- Needed: 1,800 a year, for the swinging half of a drone arm's fold joint.
- Datum: the joint face, z outward along the arm.
- Fixed half: a 45 mm face; two ears 17.2 mm apart, with a disc spring that takes 0.7 mm of the gap; a 6 mm pin across them at z = -6, 12.5 mm to one side of the axis. The slot is 12.5 mm deep.
- Lock sleeve: M45 × 3 thread inside, which also screws onto the fixed half's thread from z = -12 to the face, and a shoulder that must pull on this part at z = 24. Beyond it the sleeve has a 40.1 mm bore as far as z = 54, to be sealed by an O-ring of 37.6 × 1.5 mm.
- Arm tube: 35 mm outside, bonded in over 50 mm, with an M2.5 peg from above.
- A 12 mm bundle of leads runs through.
- The rotor lifts 175 N at z = 666.
- Spray must not get in at the locked sleeve's outer end.

Thread, seal and tube seat share one axis, so the body is turned from 6061-T6; the knuckle is milled afterwards and the part anodised.

The M45 × 3 thread runs from the face to z = 24, and its end is the step that the sleeve pulls on. The thread must run in line with the fixed half's and be cut 0.5 mm thin, measured along the axis: an ordinary one can jam the sleeve between thread and step, and then it doesn't pull the two faces together. Behind it a 40 mm barrel runs in the sleeve's bore. The O-ring's groove, 2 mm wide and 37.7 mm across, is at z = 50, just inside the sleeve's nose.

The tube seats at z = 9 in a 35.3 mm bore that runs to z = 59, with 0.3 mm for adhesive. Under the groove 1.2 mm of wall is left. Even if it took the whole 175 N × 616 mm = 108 N m without the tube inside, it would bear 89 MPa.

The knuckle is 16.5 mm wide, which leaves the spring its 0.7 mm, and rounded at 6 mm so that it turns in the slot. Its pin hole is 6.03 mm, free on the pin. The 14 mm lead bore flares to 17 mm at both mouths, where the leads bend as the arm folds.

The part in CadQuery (millimetres):

```python
"""Hinge tongue. On the drone, X points down."""

import cadquery as cq

LEAD_IN = 0.5
BOND_PLAY = 0.3
OUTER_D = 35
LOCK_D = 45
PIN_D = 6
PIN_Y = 12.5
KNUCKLE_R = 6
TONGUE_W = 16.5
FOLD_SPRING_ROOM = 0.7
TONGUE_BORE = 14
TONGUE_FLARE = 1.5
SLOT_DEPTH = 12.5
BARREL_D, TONGUE_THREAD, BARREL_END, TUBE_SEAT, TUBE_SCREW_Z = 40, 24, 59, 9, 36
SEAL_Z, SEAL_GROOVE = 50, (37.7, 2)  # O-ring 37.6 x 1.5
SOCKET_R, MOUTH_R = (OUTER_D + BOND_PLAY) / 2, TONGUE_BORE / 2 + TONGUE_FLARE
TONGUE_SECTION = [
    (MOUTH_R, 0), (LOCK_D / 2 - 2, 0), (LOCK_D / 2, 2), (LOCK_D / 2, TONGUE_THREAD - LEAD_IN),
    (LOCK_D / 2 - LEAD_IN, TONGUE_THREAD), (BARREL_D / 2, TONGUE_THREAD),
    (BARREL_D / 2, SEAL_Z - SEAL_GROOVE[1] / 2), (SEAL_GROOVE[0] / 2, SEAL_Z - SEAL_GROOVE[1] / 2),
    (SEAL_GROOVE[0] / 2, SEAL_Z + SEAL_GROOVE[1] / 2), (BARREL_D / 2, SEAL_Z + SEAL_GROOVE[1] / 2),
    (BARREL_D / 2, BARREL_END - 1), (BARREL_D / 2 - LEAD_IN, BARREL_END), (SOCKET_R + LEAD_IN, BARREL_END),
    (SOCKET_R, BARREL_END - LEAD_IN), (SOCKET_R, TUBE_SEAT), (MOUTH_R, TUBE_SEAT), (TONGUE_BORE / 2, TUBE_SEAT - TONGUE_FLARE),
    (TONGUE_BORE / 2, 2 * TONGUE_FLARE), (MOUTH_R - 1, 0.8)]


def turned(section):
    """A half section (radius, z) revolved about Z."""
    return cq.Workplane("XZ").polyline(section).close().revolve(360, (0, 0), (0, 1))


knuckle = (
    cq.Workplane("YZ")
    .workplane(offset=FOLD_SPRING_ROOM / 2)  # it lies on the lower ear
    .moveTo(PIN_Y - KNUCKLE_R, 0)
    .lineTo(PIN_Y - KNUCKLE_R, -KNUCKLE_R)
    .threePointArc((PIN_Y, -2 * KNUCKLE_R), (PIN_Y + KNUCKLE_R, -KNUCKLE_R))
    .lineTo(PIN_Y + KNUCKLE_R, 0)
    .close()
    .moveTo(PIN_Y, -KNUCKLE_R)
    .circle((PIN_D + 0.03) / 2)
    .extrude(TONGUE_W / 2, both=True)
)
slot = cq.Workplane("XY").circle(MOUTH_R).extrude(-SLOT_DEPTH)
tube_screw = cq.Workplane("YZ", origin=(0, 0, TUBE_SCREW_Z)).circle(2.5 / 2).extrude(-BARREL_D)

result = turned(TONGUE_SECTION).union(knuckle).cut(slot).cut(tube_screw)
```
